This part is the pipe end of a vacuum port, between a 304 stainless flange ring and the customer's chamber or line. Measure from the ring's sealing face.

The ring has a socket of 108.3 mm bore, open at 12 mm and with its floor at 6.5 mm. A small tool radius remains in the socket's corner. In front of the floor is a land of 101 mm bore, which is melted onto our part's inner edge all round, without filler, so there can be no gap there. At 100 mm the part meets the customer's 108 x 3 mm stainless pipe, end to end.

It sees high vacuum inside with 1 bar outside, then up to 1.5 bar inside, and bakes at 150 °C. Gases are dry. We need 1,500 a year, and we stock sheet but no pipe of this size.

Socket floor to pipe joint is 100 − 6.5 = 93.5 mm, and that is the length. The customer's pipe sets 108 mm outside and a 3 mm wall. In the 108.3 mm socket this leaves 0.15 mm a side, enough to slide in.

Both neighbours are stainless and the gases are dry, so 304 serves. With no pipe in stock, I roll the tube from 3 mm sheet, TIG weld it lengthwise and planish the seam, which leaves a line 0.5 mm wide and 0.1 mm deep in the bore. At that line 1.5 bar gives 0.15 x 51 / 2.9 = 2.6 MPa. Only the ends are faced and trued.

At the ring, the outer edge has a 0.5 mm chamfer to clear the socket's corner, while the inner edge stays square so that the land melts onto it without a gap. At the free end both edges are broken by 0.3 mm. Pickling then cleans off heat tint.

The part in FreeCAD (millimetres):

```python
"""Tube. Flange end on z = 0, the free end toward -z, the seam toward +x."""

import FreeCAD as App
import Part
from FreeCAD import Vector

LENGTH = 100  # sealing face to the tube's free end
EDGE_BREAK = 0.3
TUBE_D = 108
TUBE_WALL = 3
SEAM_WIDTH = 0.5  # the line that the planished lengthwise weld leaves in the bore
SEAM_DEPTH = 0.1
TUBE_LEAD_IN = 0.5  # chamfer that clears the socket's corner
RECESS_DEPTH = 4.5
LAND_WIDTH = 2  # square land between recess and socket: stops the tube, and melts onto its end in place of filler
SOCKET_FLOOR = RECESS_DEPTH + LAND_WIDTH  # behind the sealing face
TUBE_LENGTH = LENGTH - SOCKET_FLOOR
TUBE_BORE = TUBE_D - 2 * TUBE_WALL

# The bore's edge stays square at the flange end, so that the weld has no gap to bridge
profile = Part.makePolygon([
    Vector(TUBE_BORE / 2, 0, 0),
    Vector(TUBE_D / 2 - TUBE_LEAD_IN, 0, 0),
    Vector(TUBE_D / 2, 0, -TUBE_LEAD_IN),
    Vector(TUBE_D / 2, 0, -TUBE_LENGTH + EDGE_BREAK),
    Vector(TUBE_D / 2 - EDGE_BREAK, 0, -TUBE_LENGTH),
    Vector(TUBE_BORE / 2 + EDGE_BREAK, 0, -TUBE_LENGTH),
    Vector(TUBE_BORE / 2, 0, -TUBE_LENGTH + EDGE_BREAK),
    Vector(TUBE_BORE / 2, 0, 0),
])
tube = Part.Face(profile).revolve(Vector(0, 0, 0), Vector(0, 0, 1), 360)

# Lengthwise seam
seam = Part.makeBox(
    2 * SEAM_DEPTH,
    SEAM_WIDTH,
    TUBE_LENGTH,
    Vector(TUBE_BORE / 2 - SEAM_DEPTH, -SEAM_WIDTH / 2, -TUBE_LENGTH),
)
tube = tube.cut(seam)

result = tube
Part.show(result)
```
